- Guides a 9.9 mm sliding steel rod through a PTFE pump head and stops air at 0.3 MPa from passing between two chambers, in either direction.
- Datum: floor of its pocket in the head. The pocket is a slot 18 mm wide, lengthened by 1.2 mm along the head's radius, with an 11.5 mm hole through its floor.
- A flat steel ring with a 12 mm hole closes the pocket at 30 mm.
- Cold, the rod stands 0.4 mm outward of the slot's middle. Hot, the head moves 0.7 mm outward past the rod. The bush must follow the rod and stay tight.
- Bought seals: a 13 × 2 mm O-ring for the floor; for the rod, a slipper ring 0.4 mm thick and 2.5 mm wide under a 10.5 × 2 mm O-ring.
- Dry air, ±10 mm at two double strokes a second.
- 800 a year.

Since the head moves and the rod doesn't, the bush has to float and seal on a flat face. It is turned from a filled bearing grade of PTFE, which runs dry on steel.

The body is 17.8 mm across, so it slides along the slot but has only 0.1 mm each side across it. A 13 mm nose carries the floor O-ring in a gap 1.65 mm high, a squeeze of 17.5%. That ring also pushes the bush up against the steel ring, so it can't rattle. The nose stops 0.4 mm short of the floor, which leaves room for the squeeze and limits it.

The 10 mm bore guides the rod with 0.1 mm of play over nearly 30 mm. Its groove, 14.2 mm across and 2.65 mm wide, lies 25 mm above the floor. Over the slipper ring it squeezes the O-ring by 12.5%, so the rubber presses but never slides on the rod.

CAD program (CadQuery, mm):

```python
"""Seal bush. The O-ring round its nose seals on the slot's floor, and holds it up against the steel ring. z = 0 lies 6 mm above that floor."""

import cadquery as cq

EDGE = 0.5
TAKE_UP = 0.4  # the nose stands this far clear of the floor
BASE_Z = 24
PLAY = 0.2
BUSH_D = 18
BUSH_BORE = 10
BUSH_FLOOR = -6
BUSH_NOSE_D = 13
BUSH_GLAND = 1.65
GROOVE_W = 2.65
ROD_GROOVE_D = 14.2
ROD_GROOVE_Z = 19

rod_groove = (
    cq.Workplane("XY", origin=(0, 0, ROD_GROOVE_Z))
    .circle(ROD_GROOVE_D / 2)
    .extrude(GROOVE_W / 2, both=True)
)

bush = (
    cq.Workplane("XY", origin=(0, 0, BUSH_FLOOR + TAKE_UP))
    .circle(BUSH_NOSE_D / 2)
    .extrude(BUSH_GLAND - TAKE_UP)
    .faces(">Z")
    .workplane()
    .circle((BUSH_D - PLAY) / 2)
    .extrude(BASE_Z - BUSH_FLOOR - BUSH_GLAND)
    .faces(">Z")
    .edges()
    .chamfer(EDGE)
    .faces(">Z")
    .workplane()
    .hole(BUSH_BORE)
    .cut(rod_groove)
)

result = bush
```
